An outdoor control box is opened on the service bench and has to seal again afterwards. Please design its gasket. The lid has a groove that faces down, 2.2 mm wide and 3.8 mm deep. The groove's centre line is a rectangle of 203.4 x 85.4 mm with 3.7 mm corner radii. When the box closes, a tongue on the base enters the groove by 1.8 mm all round. The tongue is 1.3 mm wide, and its middle runs 0.15 mm outside the groove's centre line. Lid and base meet on hard stops, so the screws can't close the gap further. The gasket must stay in the lid, upright, while the lid is handled and lowered. Expect rain and splashes to IP44 and -25 to +50 °C. We need 20,000 a year.

With the tongue in, 3.8 - 1.8 = 2.0 mm of groove depth remains. A gasket 2.5 mm high is therefore squeezed by 0.5 mm, or 20%, and the hard stops keep it there.

Rubber hardly changes volume, so it needs room to bulge. The 1.4 mm wide section has 1.4 x 2.5 = 3.5 mm2 in a space of 2.2 x 2.0 = 4.4 mm2.

A strip that narrow would lean over or drop out of a groove that faces down. Twenty-four round pips, 2.5 mm across and about 24 mm apart, are 0.3 mm wider than the groove. They grip its sides and hold the strip upright between them.

Silicone stays elastic at -25 °C. Compression moulding makes the ring in one piece, without the joint that a cut cord would have. The mould parts at mid height, so flash lands on the flanks and not on the two sealing faces.

CAD program (CadQuery, mm):

```python
"""Gasket."""

import cadquery as cq

BOX_W = 90
END = 104
CORNER = 6
GROOVE_IN = 1.2
GROOVE_W = 2.2
GASKET_W, GASKET_H, GASKET_PIPS = 1.4, 2.5, 24


def seam(inset):
    outline = cq.Face.makePlane(BOX_W - 2 * inset, 2 * (END - inset))
    return outline.fillet2D(CORNER - inset, outline.Vertices()).outerWire()


middle = GROOVE_IN + GROOVE_W / 2
pips = seam(middle).positions([k / GASKET_PIPS for k in range(GASKET_PIPS)])

gasket = (
    cq.Workplane("XY")
    .newObject([seam(middle - GASKET_W / 2), seam(middle + GASKET_W / 2)])
    .toPending()
    .extrude(GASKET_H)
)
# they grip the lid's groove and keep the gasket upright
posts = cq.Workplane("XY").pushPoints(pips).circle((GROOVE_W + 0.3) / 2).extrude(GASKET_H)

result = gasket.union(posts)
```
